A hydraulic hose in a stacker's chassis has to be held where it turns down toward a window in the frame, or it will rub. We need the piece that carries its clip.

Datum: the top of a horizontal steel shelf, which can be welded to. The upright web with the window stands beside the clip, its face 35 from the clip's screw on the loop's side; the window is open from 8 to 112 above the shelf, so the web has no steel at the clip's height. The clip is a rubber-lined band, 15 wide, with one M6 × 8 screw 100 above the shelf, entering horizontally. Its legs lie flat against whatever carries it. Its loop, 12 in radius, stands out from that face, with the loop's centre 14 to one side of the screw and 10 higher; the hose runs along the face, 12 off it, and falls at 55° toward that side. Allow 100 N from the hose in any direction as pressure comes and goes. Oil mist is possible. One a truck, 400 a year.

An upright strip welded to the shelf by its foot does this with no bends. The worst push is square to its face: 100 N at the loop, 110 mm up, is 11 N m. On 40 × 6 mm of S235 that is 11,000/240 = 46 MPa at the foot. Six millimetres also gives the M6 screw a full diameter of thread, so no nut has to be held behind.

The hole isn't central. It sits 14 from one edge and 26 from the other, because the clip's loop is on that side, and the flat of its band should be backed by steel all the way. Sloped with the hose, that flat reaches 14 + 7.5 × sin 35° = 18 to the side, which leaves 8 to spare, and the strip's edge stays 9 clear of the web. Upward it reaches 10 + 7.5 × cos 35° = 16, so the strip goes on 22 above the hole, to 122.

The upper corners are rounded to 8 mm, since hands and hose pass them. The strip is laser-cut, tapped in a jig, and welded on before the chassis is coated.

The part in build123d (millimetres):

```python
"""Hose lug. Z counts from the floor: the shelf's top, the brief's datum, is at Z = 160. The clip lies on the face at X = 0."""

from functools import cache
from build123d import *

HOSE_SCREW_AT = (-240, 260)
HOSE_LUG_T = 6
CASTOR_H = 144
CASTOR_SHIMS, CASTOR_SHIM_T = 3, 2  # packed between the shelf and the castors under it
CASTOR_SHELF_Z = CASTOR_H + CASTOR_SHIMS * CASTOR_SHIM_T
CASTOR_SHELF_T = 10
CUT = Mode.SUBTRACT
END_VIEW = Plane.YZ


def outline(corners):
    """A sketch through corners (u, v) or (u, v, radius)."""
    with BuildSketch() as sketch:
        Polygon(*[c[:2] for c in corners], align=None)
        for corner in corners:
            if len(corner) > 2:
                fillet(sketch.vertices().sort_by_distance((*corner[:2], 0))[0], corner[2])
    return sketch.sketch


def pad(sketch, low, high, plane=Plane.XY, mode=Mode.ADD):
    """Extrudes a sketch between two heights over a plane."""
    extrude(plane.offset(low) * sketch, amount=high - low, dir=plane.z_dir, mode=mode)


def boss(d, low, high, spots=((0, 0),), plane=Plane.XY, mode=Mode.ADD):
    with Locations(*[plane.location * Pos(u, v, (low + high) / 2) for u, v in spots]):
        Cylinder(d / 2, abs(high - low), mode=mode)


def bore(d, low, high, spots=((0, 0),), plane=Plane.XY):
    boss(d, low, high, spots, plane, CUT)


@cache
def make_hose_lug():
    (y, z), low = HOSE_SCREW_AT, CASTOR_SHELF_Z + CASTOR_SHELF_T
    with BuildPart() as lug:
        pad(outline([(y - 14, low), (y + 26, low), (y + 26, z + 22, 8), (y - 14, z + 22, 8)]), 0, HOSE_LUG_T, END_VIEW)
        bore(6, 0, HOSE_LUG_T, [HOSE_SCREW_AT], END_VIEW)
    return lug.part


result = make_hose_lug()
```
